A robot vacuum cleaner's wheel hangs on a swinging arm, and this case is that arm, used on the left and on the right, 200,000 a year. From the pivot axis and the gear room's floor (mm): a 24.4 x 31 motor with a 6.4 boss and two M3 holes 17 apart lies on the pivot, below the floor; 2 mm gear pins stand at 12, 24 and 36, and the axle turns at 50 in a bush 8 across and 4 long; the gears are up to 20.7 across, a cover closes the room at 14 with four 2.2 mm screws, at 6 and 43 and 11.3 to either side, and the wheel begins 6.2 below the floor at its hub and 3 below at its rim. The pivot turns in a 28.3 bore, where a switch plunger that points straight down at the axis, 12.5 below the floor, must come out by 0.7 at the full 32° drop, which starts from an arm that slopes 9.8° down to the axle; the axle sees 0.5 N m and the wheel 13 N, in dust and hair.

Pins, bush and motor must keep their distances under load, so the case is moulded in glass-filled nylon, PA6-GF30, with a 2 mm floor and walls of about 2 mm.

- **Pivot:** a sleeve around the motor, 28 mm across and 14 mm long, is the bearing. The motor needs no bracket of its own.
- **Both hands:** the case is symmetrical about the line from pivot to axle, so one mould serves left and right. That is why the sleeve has two flats for the switch. Each lies 12 mm from the axis and lets the plunger out by about 1 mm at full drop.
- **Gears:** posts of stepped height carry the pins and set each gear's level. The pins sit 1.5, 3.9 and 6.3 mm deep in blind holes that end 1.2 mm below the room's floor, so grease stays in.
- **Axle:** a 12 mm boss holds the bush with 0.06 mm of press and ends 0.2 mm short of the hub.

The part in build123d (millimetres):

```python
"""Gearcase."""

from math import asin, degrees, radians, tan
from build123d import *

SIDES = (1, -1)  # left, right
THIN = 2
DRAFT = 1
SLIGHT = 0.6
CORNER, ROOT = 1, 0.8  # radii of inside corners between walls, and at the roots of ribs and posts
LEAD_IN = 0.4
BOSS = 6.4
PILOT = 2.5
SMALL_BOSS = 4.8
SMALL_PILOT = 1.85
DECK = 35.5
PINION, WHEEL_GEAR = (0.5, 12, 0.3, 20), (0.5, 36, -0.3, 20)
LAST_PINION, AXLE_GEAR = (0.7, 12, 0.2, 25), (0.7, 28, -0.2, 25)
PIN_D = 2
PIN_SUNK = 1.2
PIN_SEAT = PIN_D + 0.04  # the pins are shut in between two blind seats
GEAR_LEVELS = (0.4, 2.8, 5.2, 9.1)


def centres(a, b):
    return a[0] * (a[1] + b[1]) / 2


WHEEL_R = 27
DROP = 25
STAGE = centres(PINION, WHEEL_GEAR)
ARM = 3 * STAGE + centres(LAST_PINION, AXLE_GEAR)
ARM_SLOPE = degrees(asin((DECK - WHEEL_R) / ARM))
SWING = degrees(asin((DECK - WHEEL_R + DROP) / ARM)) - ARM_SLOPE
CASE_R = 14
CASE_DEEP = 14
SLEEVE = 14
ARM_PINS = [(k * STAGE, 0) for k in (1, 2, 3)]
ARM_SCREWS = [(x, s * 11.3) for x in (6, 43) for s in SIDES]
AXLE_D = 5
BUSH_D = 8
BUSH_LONG = 4
CAM_FLAT, CAM_PAST, CAM_SLOT = 12, 19, 4  # a flat on the sleeve: how far from the pivot, its degrees past full drop, and the slot at its thin end
WHEEL_MOTOR = (24.4, 31, 6.4, 2, 3, 17)


def level(z):
    return Plane.XY.offset(z)


def bosses(points, z0, z1, d=BOSS, mode=Mode.ADD):
    """Round posts that taper from z0 to z1."""
    with BuildSketch(level(z0)) as rounds:
        with Locations(*points):
            Circle(d / 2)
    extrude(rounds.sketch, z1 - z0, taper=SLIGHT, mode=mode)


def holes(points, z0, z1, d):
    """Straight holes, formed by core pins."""
    with BuildSketch(level(z0)) as rounds:
        with Locations(*points):
            Circle(d / 2)
    extrude(rounds.sketch, z1 - z0, mode=Mode.SUBTRACT)


def pilots(points, mouth, floor, d=PILOT):
    """Deep holes, which narrow towards their floor so that the core pins come out."""
    bosses(points, mouth, floor, d, Mode.SUBTRACT)


def lead_ins(points, mouth, d, opens):
    """Chamfers at the mouths of holes that open upward (1) or downward (-1)."""
    with Locations(*[Pos(x, y, mouth) * Rot(90 + 90 * opens, 0, 0) for x, y in points]):
        Cone(d / 2 + LEAD_IN, d / 2 - LEAD_IN, 2 * LEAD_IN, align=(Align.CENTER, Align.CENTER, Align.MIN), mode=Mode.SUBTRACT)


def walls(plan, z0, z1, mode=Mode.ADD, lean=SLIGHT):
    """A plan drawn from z0 to z1, with draft on all its sides."""
    prisms = [Solid.extrude(face.moved(Pos(0, 0, z0)), (0, 0, z1 - z0)) for face in plan.faces()]
    root = Plane((0, 0, z0), z_dir=(0, 0, z1 - z0))
    add([prism.draft(prism.faces().filter_by(lambda face: abs(face.normal_at().Z) < 0.5), root, lean) for prism in prisms], mode=mode)


def pocket(plan, mouth, floor, radius=CORNER, lean=SLIGHT):
    """A hollow that narrows towards its floor, which it meets with a radius."""
    with BuildPart() as room:
        walls(plan, mouth, floor, lean=lean)
        fillet(room.edges().filter_by_position(Axis.Z, floor, floor), radius)
    add(room.part, mode=Mode.SUBTRACT)


def posts(points, z0, z1, d=BOSS, radius=ROOT):
    """Round posts that taper from z0 to z1, with a radius at the root."""
    foot, tip = d / 2 + radius * tan(radians(45 - SLIGHT / 2)), (d / 2 - abs(z1 - z0) * tan(radians(SLIGHT)), z1)
    with BuildPart() as post:
        with BuildSketch(Plane.XZ):
            with BuildLine():
                flank = Line(tip, Vector(d / 2, z0) + (Vector(tip) - (d / 2, z0)).normalized() * (foot - d / 2))
                TangentArc(flank @ 1, (foot, z0), tangent=flank % 1)
                Polyline((foot, z0), (0, z0), (0, z1), tip)
            make_face()
        revolve(axis=Axis.Z)
    add([Pos(x, y) * post.part for x, y in points])


def kinks(plan):
    """The corners of a plan that have no radius yet."""
    found = []
    for wire in plan.wires():
        edges = wire.order_edges()
        found += [after @ 0 for before, after in zip(edges[-1:] + edges[:-1], edges) if (before % 1).get_angle(after % 0) > 1]
    return plan.vertices().filter_by(lambda vertex: any((Vector(vertex) - point).length < 0.001 for point in found))


def inside_corners(part, z=None, hollow=False):
    """The edges along which two faces meet in a sharp inside corner, or will once a hollow is cut; with z, those at that height."""
    normals, found = {}, ShapeList()
    for face in part.faces():
        for edge in face.edges() if z is None else face.edges().filter_by(lambda edge: all(abs((edge @ t).Z - z) < 0.001 for t in (0, 0.5, 1))):
            normal = face.normal_at(edge @ 0.5)
            if edge in normals and normal.cross(normals[edge]).dot(edge % 0.5) * (1 if hollow else -1) > 0.5:
                found.append(edge)
            normals[edge] = normal
    return found


def gear_pins(points, floor_tops, deep=0):
    """Posts on a gearcase's floor that carry the gears' pins and set the gears' heights."""
    for point, top in zip(points, floor_tops):
        bosses([point], 0, top, 4.4)
    holes(points, -PIN_SUNK, deep, PIN_SEAT)


def face_screws(motor):
    return [(0, s * motor[5] / 2) for s in SIDES]


_, _, boss, _, screw, spacing = WHEEL_MOTOR
with BuildPart() as case:
    with BuildSketch(level(-THIN)):
        SlotCenterPoint((ARM / 2, 0), (ARM, 0), 2 * CASE_R)
    extrude(amount=CASE_DEEP + THIN, taper=DRAFT)
    with BuildSketch(mode=Mode.PRIVATE) as room:
        SlotCenterPoint((ARM / 2, 0), (ARM, 0), 2 * (CASE_R - THIN))
        with Locations(*ARM_SCREWS):
            Circle(SMALL_BOSS / 2 - 0.2, mode=Mode.SUBTRACT)
        fillet(kinks(room.sketch_local), CORNER + 0.1)
    pocket(room.sketch, CASE_DEEP, 0, ROOT)
    holes(face_screws(WHEEL_MOTOR), 0, CORNER, 2 * screw - 0.2)  # spot faces for the heads
    with BuildSketch(level(-THIN)):  # the sleeve round the motor is the pivot; the drop switch's plunger runs down a flat on it
        Circle(CASE_R - 0.02)
        Circle(WHEEL_MOTOR[0] / 2 + 0.05, mode=Mode.SUBTRACT)
    extrude(amount=-SLEEVE, taper=SLIGHT)
    fillet(inside_corners(case.part, -THIN).sort_by(SortBy.LENGTH)[0], 0.6)  # under the rounded edge of the motor's can
    with BuildSketch(level(-THIN - SLEEVE)):
        for s in SIDES:
            with Locations(Rot(0, 0, s * (90 + ARM_SLOPE + SWING + CAM_PAST))):
                notch = (11, 0), (11, -CAM_SLOT), (CAM_FLAT, -CAM_SLOT), (CAM_FLAT, -CASE_R), (CASE_R + 1, -CASE_R), (CASE_R + 1, 0)
                Polygon(*[(x, s * y) for x, y in notch][::s], align=None)
    extrude(amount=6.5, taper=SLIGHT, mode=Mode.SUBTRACT)
    posts([(ARM, 0)], -THIN, -THIN - BUSH_LONG, BUSH_D + 4)
    posts([(ARM, 0)], 0, GEAR_LEVELS[3] - 0.1, 8.6)
    holes([(ARM, 0)], -THIN - BUSH_LONG, -THIN, BUSH_D - 0.06)
    lead_ins([(ARM, 0)], -THIN - BUSH_LONG, BUSH_D, -1)
    pilots([(ARM, 0)], CASE_DEEP, -THIN, AXLE_D + 0.7)
    gear_pins(ARM_PINS, [z - 0.1 for z in GEAR_LEVELS], CASE_DEEP)
    holes([(0, 0)], -THIN, 0, boss + 0.05)
    holes([(0, s * spacing / 2) for s in SIDES], -THIN, 0, screw + 0.2)
    pilots(ARM_SCREWS, CASE_DEEP, CASE_DEEP - 8, SMALL_PILOT)

result = case.part
```
